The depot must reach a meter's lithium cell by undoing one screw. Your part closes the cell's bay, flush with the case's back, and keeps the cell pressed in.

Datum: centre line, y toward the ports, z inward from the back. The shell gives you a rebate 1.6 deep: 62.4 × 38.4 centred at y −41.2, joined by 30 × 14 centred at y −62, corners 2.5. The screw, 2.2 × 6.5 with a 4.2 head, stands at y −65 in a 7.6 recess whose floor is at z 3.4. At the edge y −22 the shell's wall is 2.2 thick, and two openings 10.7 wide at x ±16 lead behind it.

The cell's underside is at z 4.7. A foam pad, 26 × 18 × 4.5, is squeezed between; assume 40 kPa, so 19 N. Build 10,000 a year.

One screw can hold only one edge, so the other hooks in. Two tongues, 10 mm wide and 2 mm long, pass through the openings and lie behind the wall with 0.15 mm of play. The door tilts in and the screw closes it.

It is an ABS moulding 1.6 mm thick, with 0.2 mm of play all round. The screw sits in a cup 7.2 mm across with a 1.2 mm floor, which sinks its head below the back.

The pad pushes in the middle of a 44 mm span. A plain plate would bow by about 19 × 44³/(48 × 2200 × 21) = 0.7 mm. Two ribs, 1 mm thick and 2 mm high, in line with the tongues, bring that to about 0.4 mm. They stand either side of the pad and stay 1.1 mm clear of the cell. Each runs 0.3 mm into its tongue. If it ended 0.2 mm short of the tongue's root, the mould would need a sliver of steel 0.2 mm thick in the gap, which would soon break.

The model, in CadQuery:

```python
"""Battery door."""

import cadquery as cq

WALL = 2.2
RIB = 1.2
PLAY = 0.15
CLEAR = 2.5
POST_D = 7.2
POST_BORE = 4.7
BAY_W = 60
BAY_L = 36
BAY_Y = -41.2
DOOR_T, DOOR_LAP, DOOR_PLAY, DOOR_SCREW, DOOR_SEAT, DOOR_EAR = 1.6, 1.2, 0.2, (0, -65), 3.4, 30
HOOK_XS, HOOK_W, HOOK_L, HOOK_T, HOOK_Z = (-16, 16), 10, 2, 1.2, WALL + PLAY
DOOR_RIB = (1, 2)
DOOR_EDGE = BAY_Y + BAY_L / 2 + DOOR_LAP


def rounded_plate(width, length, radius, y):
    return (
        cq.Workplane("XY", origin=(0, y, 0))
        .rect(width, length)
        .extrude(DOOR_T)
        .edges("|Z")
        .fillet(radius)
    )


def door_plate(inset=0):
    lap = DOOR_LAP - inset
    plate = rounded_plate(BAY_W + 2 * lap, BAY_L + 2 * lap, 2.5 - inset, BAY_Y)
    ear = rounded_plate(DOOR_EAR - 2 * inset, POST_D + 6.8 - 2 * inset, 2.5 - inset, DOOR_SCREW[1] + 3)
    return plate.union(ear)


def make_battery_door():
    door = door_plate(DOOR_PLAY)

    post = cq.Solid.makeCone(POST_D / 2, POST_D / 2 - 0.1, DOOR_SEAT, pnt=cq.Vector(*DOOR_SCREW, 0))
    screw = cq.Workplane("XY", origin=(*DOOR_SCREW, 0))
    door = (
        door.union(cq.Workplane(obj=post))
        .cut(screw.circle(POST_BORE / 2).extrude(DOOR_SEAT - RIB))
        .cut(screw.circle(CLEAR / 2).extrude(DOOR_SEAT))
    )

    root, low = DOOR_EDGE - DOOR_PLAY, HOOK_Z
    for x in HOOK_XS:
        hook = (
            cq.Workplane("YZ", origin=(x - HOOK_W / 2, 0, 0))
            .polyline([
                (root - 1.3, DOOR_T),
                (root, DOOR_T),
                (root, low),
                (root + HOOK_L, low),
                (root + HOOK_L, low + HOOK_T - 0.2),
                (root - 1.3, low + HOOK_T),
            ])
            .close()
            .extrude(HOOK_W)
        )
        door = door.union(hook)

    # Ribs that run into the tongues stiffen the plate against the push of the cell's pad
    ribs = (
        cq.Workplane("XY", origin=(0, 0, DOOR_T))
        .pushPoints([(x, BAY_Y + 0.75) for x in HOOK_XS])
        .rect(DOOR_RIB[0], BAY_L - 1.5)
        .extrude(DOOR_RIB[1])
    )
    return door.union(ribs)


result = make_battery_door()
```
